- Joins one arm of a pool robot's carrying handle to the shell. The arm turns on it, and the pin also slides along a slot to the other end
- Datum: inner face of the shell wall; distances outward in mm
- Slot: 20.3 wide, pin positions 72 apart, wall and lip 10 deep, flared at the ends
- The pin must stay in the slot even when the arm pulls outward
- Space behind the wall: 12 deep and 27 high, along the whole slot. Midway in it a sprung bar, 42 long, keeps the pin's inner end at either position until a button is pressed
- Handle arm: boss face at 17, with a bore of 10.2 that has a flat 4.1 from its axis, 13 deep
- Arm cover: seat at 40.5, with a hole for a 3.5 screw driven from outside
- Load: 75 N in a level lift, up to 150 N if the handle is held by one arm, about 5 from the datum
- Wet, sandy, in the sun
- 40,000 a year

The pin goes in from inside the shell, so a head can do the retaining. At 25 mm across it overlaps the slot by 2.3 mm on each side, and it is 4 mm thick.

The journal is 20 mm, with about 0.3 mm of play in the slot for sand. Beyond it a 10 mm shank enters the arm. Its flat makes the pin turn with the handle, so the wear is on the large journal and not in the arm. The screw pulls the shank's end against the cover and holds the arm between cover and shoulder.

The weak section is the shank at the shoulder. With all 150 N on one pin and a 12 mm lever, the moment is 1,800 N mm, about 22 MPa with the flat and the hollow allowed for. Acetal yields above 60 and slides well on the shell. It must be a UV-stabilised grade, as plain acetal chalks and cracks in the sun.

It is moulded, so head and journal are hollowed from behind to leave walls near 3 mm. The screw hole is 13 mm deep.

CAD program (build123d, mm):

```python
"""Pivot pin. Its journal runs in the slot of the shell, and its head keeps it there; z is outward from the robot's middle plane, and the datum, the inner face of the shell wall, lies at z = 171.5"""

from math import radians, sin, tan
from build123d import *

WALL = 2.5
DEEP_DRAFT = 0.6
PILOT = {2.9: 2.3, 3.5: 2.8, 4.2: 3.3}  # cored holes for thread-forming screws
PIVOT_X = 36
PIVOT_Z = 217
PIVOT_D = 20
PIVOT_SHANK = 10
PIVOT_HEAD, HEAD_Y, PIVOT_SHOULDER = 25, (167.2, 171.2), 188.5  # the head lies behind the wall of the shell
ARM_Y = 213
KNEE_SCREW = (200, 233)
CUT = Mode.SUBTRACT


def outline(corners):
    points, turns = [Vector(*c[:2]) for c in corners], []
    for k, (p, c) in enumerate(zip(points, corners)):
        a, b = (points[k - 1] - p).normalized(), (points[(k + 1) % len(points)] - p).normalized()
        half, r = radians(a.get_angle(b)) / 2, c[2] if len(c) > 2 else 0
        turns.append((p + a * (r / tan(half)), p + (a + b).normalized() * (r / sin(half) - r), p + b * (r / tan(half))) if r else (p,))
    edges = []
    for k, (turn, following) in enumerate(zip(turns, turns[1:] + turns[:1])):
        assert (following[0] - turn[-1]).dot(points[(k + 1) % len(points)] - points[k]) > 0, f"radii too large at {corners[k]}"
        edges += [Edge.make_three_point_arc(*turn)] if len(turn) == 3 else []
        edges.append(Edge.make_line(turn[-1], following[0]))
    return Face(Wire(edges))


def winding(corners):
    return 1 if sum(a[0] * b[1] - a[1] * b[0] for a, b in zip(corners, corners[1:] + corners[:1])) > 0 else -1


def inset(corners, by):
    """The outline with every side moved inward."""
    hand, points, out = winding(corners), [Vector(*c[:2]) for c in corners], []
    for k, (p, c) in enumerate(zip(points, corners)):
        a, b = (p - points[k - 1]).normalized(), (points[(k + 1) % len(points)] - p).normalized()
        moved = p + Vector(-a.Y - b.Y, a.X + b.X) * (hand * by / (1 + a.dot(b)))
        convex = 1 if a.cross(b).Z * hand > 0 else -1
        out.append((moved.X, moved.Y, max(c[2] - convex * by, 0.5) if len(c) > 2 and c[2] else 0))
    return out


def rect(x0, x1, y0, y1, r=0):
    return [(x0, y0, r), (x1, y0, r), (x1, y1, r), (x0, y1, r)]


def prism(corners, start, end, plane=Plane.XY, draft=0):
    """The outline at start, extruded to end along the plane's normal; the draft narrows it toward end."""
    if draft < 0:
        return prism(inset(corners, abs(end - start) * tan(radians(draft))), end, start, plane, -draft)
    way = 1 if end > start else -1
    corners = [(c[0], way * c[1], *c[2:]) for c in corners]
    face, height = outline(corners[::winding(corners)]), (0, 0, abs(end - start))
    solid = Solid.extrude_taper(face, height, draft) if draft else Solid.extrude(face, height)
    return Plane(plane.offset(start).origin, plane.x_dir, plane.z_dir * way) * solid


def peg(at, d, start, end, plane=Plane.XY, draft=0):
    """A round pin, boss or hole of diameter d at start."""
    base = Plane(plane.from_local_coords((*at, start)), plane.x_dir, plane.z_dir * (1 if end > start else -1))
    length = abs(end - start)
    return Solid.make_cone(d / 2, d / 2 - length * tan(radians(draft)), length, base) if draft else Solid.make_cylinder(d / 2, length, base)


def pilot(at, screw, start, end, plane=Plane.XY):
    """The cored hole for a thread-forming screw, from its mouth at start."""
    return peg(at, PILOT[screw], start, end, plane, DEEP_DRAFT)


def spun(corners, plane=Plane.XY, at=(0, 0)):
    """An outline of (radius, height) revolved about the plane's normal."""
    return plane * Pos(*at) * Solid.revolve(Plane.XZ * outline(corners), 360, Axis.Z)


ARM_SCREWS = [((PIVOT_X, PIVOT_Z), ARM_Y - 1), (KNEE_SCREW, ARM_Y + 6)]  # place on the robot, and z of the face that the cover's boss stands on; the first screw is the pin's


def pivot_shank(at, side=Plane.XY, more=0, draft=DEEP_DRAFT, end=ARM_Y - 1):
    """The shank of the pivot pin, with its flat."""
    start = PIVOT_SHOULDER
    return peg(at, PIVOT_SHANK + 2 * more, start, end, side, draft) & prism(rect(at[0] - 9, at[0] + 9, at[1] - 9, at[1] + 4 + more), start, end, side, draft)


(back, neck), shoulder, end, r, head = HEAD_Y, PIVOT_SHOULDER, ARM_SCREWS[0][1], PIVOT_D / 2, PIVOT_HEAD / 2
with BuildPart() as pin:
    add(spun([(0, shoulder - WALL), (7.1, shoulder - WALL), (7.35, back), (head - 0.4, back), (head - 0.05, back + 0.4), (head, neck), (r + 0.03, neck), (r - 0.12, shoulder - 0.6), (r - 0.7, shoulder), (0, shoulder)]))
    add(pivot_shank((0, 0)))
    add([pilot((0, 0), 3.5, end, end - 13), peg((0, 0), 4.2, shoulder - WALL, end - 15, draft=DEEP_DRAFT)], mode=CUT)

result = pin.part
```
